The lifting bar of an underwater vehicle is a 25 mm stainless round. It spans two plastic side plates, and an M12 screw through each plate pulls the bar's end against it. The bare end is a small footing on plastic. Give it a larger one, permanently fixed to the bar.

Zero is the plate's inner face, which is also the end of the bar. Foam floats stand 15 mm from the bar's axis both fore and aft, and they must lift out past your part. Along the bar you may use 20 mm.

A lift puts 750 N across each end. The part sees sea water, and crevices should be few. Each vehicle needs two, 40 a year in all.

The floats leave a slot 30 mm wide, and that fixes the outside: 29 mm, with 0.5 mm free on each side. Even so, the ring and the weld at its face add 208 mm² of contact to the roughly 320 mm² on which the chamfered bar end bears round the plate's 13 mm screw hole, about two thirds as much again.

It is turned from 316, the same family as the bar, so that the two weld together without a galvanic pair. The bore is 25.1 mm and slides over the bar by hand.

The ring is 10 mm long, enough to sit square while it is tacked. It stands 2 mm above the bar, but its chamfer leaves a step of only 1 mm at the inner end. That takes a small fillet weld of 1 mm leg, which closes the gap there. The outer edge at that end has a 1 mm chamfer, so a float lifted past does not catch. The face toward the plate stays flat, with a sharp outer edge, for full contact. Without a weld at that face, the 0.05 mm gap round the bar is left open to sea water, a crevice 10 mm deep. So the bore has a 1 mm chamfer there. It takes a seal weld all round, which also fills the bar's own chamfer and is then faced flush with the bar's end.

CAD program (FreeCAD, mm):

```python
"""Lift collar."""

import FreeCAD as App
import Part
from FreeCAD import Vector

LIFT_D = 25
LIFT_COLLAR = (29, 10)

d, length = LIFT_COLLAR
bore_r = (LIFT_D + 0.1) / 2
r = d / 2
chamfer = 1

section = Part.Face(Part.makePolygon([
    Vector(bore_r + chamfer, 0, 0),
    Vector(r, 0, 0),
    Vector(r, 0, length - chamfer),
    Vector(r - chamfer, 0, length),
    Vector(bore_r, 0, length),
    Vector(bore_r, 0, chamfer),  # the bore's chamfer takes a seal weld, faced flush
    Vector(bore_r + chamfer, 0, 0),
]))
collar = section.revolve(Vector(0, 0, 0), Vector(0, 0, 1), 360)

result = collar
Part.show(result)
```
